A bound book of up to 17 kg lies in a V cradle on two metal flaps, each about 50 degrees from level, with its spine on a padded bar between them, and each flap needs a lining that protects the cover and shows the operator where the book belongs. Measured from the hinge line and the middle of the flap's length, the free surface runs from 0 to 248 mm up the flap, where a trim strip begins, and 210 mm to each side. When the cradle is empty, the end plates of a glass frame come down beside the lining, with inner faces no nearer than 193 mm from the middle. The rear edge of every book must lie 170 mm from the middle. The rear is at opposite ends on the left and right flaps, and 120 pieces are needed a year.

Felt is soft on old covers. Its friction steadies the book but cannot hold it on the slope: that would take a coefficient of tan 50° = 1.19, and felt gives about 0.3 to 0.5. The bar under the spine stops the slide. I take it 3 mm thick with an adhesive back, so the flap needs no fastener that could scratch a binding, and cut it by laser.

The pad is 247 mm up the flap, 1 mm short of the trim. Along the flap it is 384 mm, or 192 to each side of the middle, so the frame's end plates pass it with at least 1 mm to spare and never land on the felt.

The book's place is marked by a row of eight slits, 20 x 3 mm at a pitch of 30, centred on the 170 mm line. Slits cannot rub off as a printed line would. There is a row at both ends, so the same piece fits either flap.

The model, in CadQuery:

```python
"""Flap pad."""

import cadquery as cq

CRADLE_Y = 280
PAD_T = 3
FLAP_W = 268
TRIM_W = 20
FLAP_PAD_L = 384
BOOK_Y = 310
BOOK_L = 280
BOOK_MARK_Y = BOOK_Y + BOOK_L / 2 - CRADLE_Y  # every book's rear edge lies so far from the flap's middle

FLAP_PAD_W = FLAP_W - TRIM_W - 1


def make_flap_pad():
    """It lies between the end plates of the glass frame. A row of slits at each end, so that it serves both flaps, marks the book's place."""
    return (
        cq.Workplane("XY")
        .box(FLAP_PAD_W, FLAP_PAD_L, PAD_T, centered=(False, True, False))
        .edges("|Z")
        .fillet(2)
        .faces(">Z")
        .workplane(origin=(FLAP_PAD_W / 2, 0, PAD_T))
        .rarray(30, 2 * BOOK_MARK_Y, 8, 2)
        .slot2D(20, 3)
        .cutThruAll()
    )


result = make_flap_pad()
```
